- Holds one hobby servo in a robot's hip, and carries the pivot opposite its output. Datum: the case's centre, with z along the output from the pivot's seat, mm.
- Servo: case 40.6 x 19.8, bottom at z 2.9; ears bear at z 29.4, M3 holes on 48 x 10. The output is 10.2 from centre, toward either end.
- Pivot: a clinch standoff with a 4.2 barrel, on the output's axis.
- A second servo holder is fixed back to back, turned 90°, on a plane 13.7 from the case's centre, about z 15.2. Joint pattern: 8 bore, four 2.3 holes on a 16.7 circle. Keep the angle within a degree.
- A flat lead, 1.2 thick, passes behind the servo. A 2.5 wide tie goes through the pivot's side at 16.7 along, 5.5 toward the joint.
- Loads: 0.94 N m servo stall; 11 N at a foot 49 from the hip axis.
- Used left and right; 3,600 a year.

One piece has to suit either hand, so I make it symmetrical end to end, with a pivot hole at both output positions. It is 1.5 mm 5052-H32, which bends at a 1.5 mm inside radius. It is punched on a turret, and floor and ear tabs are bent up from the wall.

The wall's outer face lies on the joint plane. That leaves 2.3 mm between wall and servo, enough for M2 heads and nuts of 1.6 mm and for the lead. Two dimples, 2.3 mm high, stop the servo there, and tabs 40.8 mm apart locate it lengthwise. Together they put the output on the pivot's axis.

Screws alone would let the crossed holders turn in their clearance. Two half-sheared pegs, 2.2 mm across, enter 2.3 mm holes in the other holder, 7.5 mm from the centre. The play is 0.05 / 7.5, about 0.4° either way. A 3.4 mm hole at each end of the floor takes the tie. The sheet is tumbled and anodised black.

CAD program (OpenSCAD, mm):

```openscad
// Cradle. Floor, wall and two tabs for the servo's ears. Alike at both ends, so that it serves left and right.

$fn = 96;
EPS = 0.01;

PLATE_T = 3.18;  // 1/8 in polycarbonate
PLATE_GAP = 47.6;
M3_CLEAR = 3.4;
M2_CLEAR = 2.3;
PATTERN_BORE = 8;
PATTERN_R = 8.35;
SERVO_L = 40.6;
SERVO_W = 19.8;
SERVO_MID = 10.2;
SERVO_BOTTOM = -42.3;
EAR_Z = SERVO_BOTTOM + 26.5;
EAR_PITCH = [48, 10];
SHEET_T = 1.5;
BEND_R = 1.5;
BEND_OUT = BEND_R + SHEET_T;
BEARING_W = 4;
FLANGE_T = 0.9;
PIVOT_HOLE = 4.2;  // the standoff's barrel, which bears on the inner ring only
PIVOT_L = 4;
PIVOT_OUT = PIVOT_L - SHEET_T + BEARING_W;  // from the floor to the flange's outer face
FLOOR_Z = PIVOT_OUT - FLANGE_T - PLATE_T - PLATE_GAP;  // the hip bearing's flange lies under the robot's bottom plate, so that both its plates carry the leg
CRADLE_L = 58;
CRADLE_H = EAR_Z - FLOOR_Z;
WALL_Y = 13.7;
FLOOR_L = 42;
FLOOR_EDGE = -10;
TAB_GAP = SERVO_L + 0.2;
TAB_EDGE = -9;
WALL_RELIEF = 0.8;
CORNER_R = 1.5;
PATTERN_H = 15.2;
WALL_TURN = 45;  // the wall's pattern and the kit's spare holes
WALL_HOLE_X = 24.5;
PEG_R = 7.5;  // half-sheared pegs enter the crossed cradle's holes and clock it
PEG_D = M2_CLEAR - 0.1;
PEG_H = 0.8;
STOP_X = 16;  // two dimples and the tabs put the servo's output on the pivot's axis
STOP_D = 2;
STOP_H = WALL_Y - SHEET_T - SERVO_W / 2;
LEAD_TIE_X = 5.5;
LEAD_TIE_HOLE = 6.5;

WALL_HOLE_XY = [[-WALL_HOLE_X, 0], [WALL_HOLE_X, 0], [0, -PEG_R], [0, PEG_R]];
FLOOR_HOLE_XY = [for (s = [-1, 1]) [s * (SERVO_MID + LEAD_TIE_HOLE), LEAD_TIE_X]];

// The kit's pattern: a bore with four screw holes round it.
module pattern(turn = 0, bore = PATTERN_BORE) {
    circle(d = bore);
    for (i = [0:3])
        rotate(turn + 90 * i) translate([PATTERN_R, 0]) circle(d = M2_CLEAR);
}

module rounded_rectangle(size, r) {
    translate([r, r]) offset(r = r) square([size.x - 2 * r, size.y - 2 * r]);
}

// the bent sheet's section, y across and z up
module channel() {
    start = WALL_Y - CRADLE_L;
    difference() {
        translate([start, 0])
            rounded_rectangle([CRADLE_L, CRADLE_H], BEND_OUT);
        translate([start + SHEET_T, SHEET_T])
            rounded_rectangle([CRADLE_L - 2 * SHEET_T, CRADLE_H - 2 * SHEET_T], BEND_R);
        translate([start - 1, -1])
            square([FLOOR_EDGE - start + 1, CRADLE_H + 2]);
        translate([start - 1, CRADLE_H / 2])
            square([TAB_EDGE - start + 1, CRADLE_H]);
    }
}

// the wall's outline: open between the tabs, and beside the floor
module wall() {
    low = BEND_OUT + WALL_RELIEF;
    high = CRADLE_H - BEND_OUT - WALL_RELIEF;
    over = CORNER_R + 1;  // keeps the rounding of the open ends clear of the sheet
    half = [
        [FLOOR_L / 2, -over], [FLOOR_L / 2, low],
        [CRADLE_L / 2, low], [CRADLE_L / 2, CRADLE_H + over],
        [TAB_GAP / 2, CRADLE_H + over], [TAB_GAP / 2, high]
    ];
    difference() {
        offset(r = -WALL_RELIEF) offset(delta = WALL_RELIEF)
            offset(r = CORNER_R) offset(delta = -CORNER_R)
                polygon(concat(half, [for (i = [len(half) - 1:-1:0]) [-half[i].x, half[i].y]]));
        translate([0, PATTERN_H]) {
            pattern(WALL_TURN);
            for (p = WALL_HOLE_XY) translate(p) circle(d = M2_CLEAR);
        }
    }
}

// rounds the sheet's corner at the origin, where the sheet lies toward +x and +y
module corner_cut() {
    translate([0, 0, -EPS]) linear_extrude(SHEET_T + 2 * EPS)
        difference() {
            translate([-EPS, -EPS]) square(CORNER_R + EPS);
            translate([CORNER_R, CORNER_R]) circle(CORNER_R);
        }
}

module sheet_hole(d) {
    translate([0, 0, -EPS]) cylinder(d = d, h = SHEET_T + 2 * EPS);
}

// the wall's back, with z toward the servo
module on_back() {
    translate([0, WALL_Y, PATTERN_H]) rotate([90, 0, 0]) children();
}

module stop_cone() {
    translate([0, 0, -EPS])
        cylinder(r1 = STOP_D / 2 + STOP_H + EPS, r2 = STOP_D / 2, h = STOP_H + EPS);
}

difference() {
    union() {
        intersection() {
            rotate([90, 0, 90])
                linear_extrude(CRADLE_L + 2, center = true) channel();
            rotate([90, 0, 0])
                linear_extrude(2 * (WALL_Y + 1), center = true) wall();
        }
        // forms in the wall: the pegs stand out of its back, the dimples toward the servo
        on_back() for (s = [-1, 1]) {
            translate([s * PEG_R, 0, -PEG_H]) cylinder(d = PEG_D, h = PEG_H + EPS);
            translate([s * STOP_X, 0, SHEET_T]) stop_cone();
        }
    }

    for (m = [0, 1]) mirror([m, 0, 0]) {
        translate([-FLOOR_L / 2, FLOOR_EDGE, 0]) corner_cut();
        translate([-CRADLE_L / 2, TAB_EDGE, CRADLE_H - SHEET_T]) corner_cut();
        translate([-TAB_GAP / 2, TAB_EDGE, CRADLE_H - SHEET_T])
            mirror([1, 0, 0]) corner_cut();
    }

    for (sx = [-1, 1], sy = [-1, 1])
        translate([sx * EAR_PITCH.x / 2, sy * EAR_PITCH.y / 2, CRADLE_H - SHEET_T])
            sheet_hole(M3_CLEAR);

    for (s = [-1, 1])
        translate([s * SERVO_MID, 0, 0])
            sheet_hole(PIVOT_HOLE);  // one of them takes an M3 clinch standoff: a leg's two crossed cradles use opposite ends, and left and right legs swap them
    for (p = FLOOR_HOLE_XY)
        translate(p) sheet_hole(M3_CLEAR);  // for the flat lead's tie

    // the hollows behind the dimples and the pegs
    on_back() for (s = [-1, 1]) {
        translate([s * STOP_X, 0, 0]) stop_cone();
        translate([s * PEG_R, 0, SHEET_T - PEG_H]) cylinder(d = PEG_D, h = PEG_H + EPS);
    }
}
```
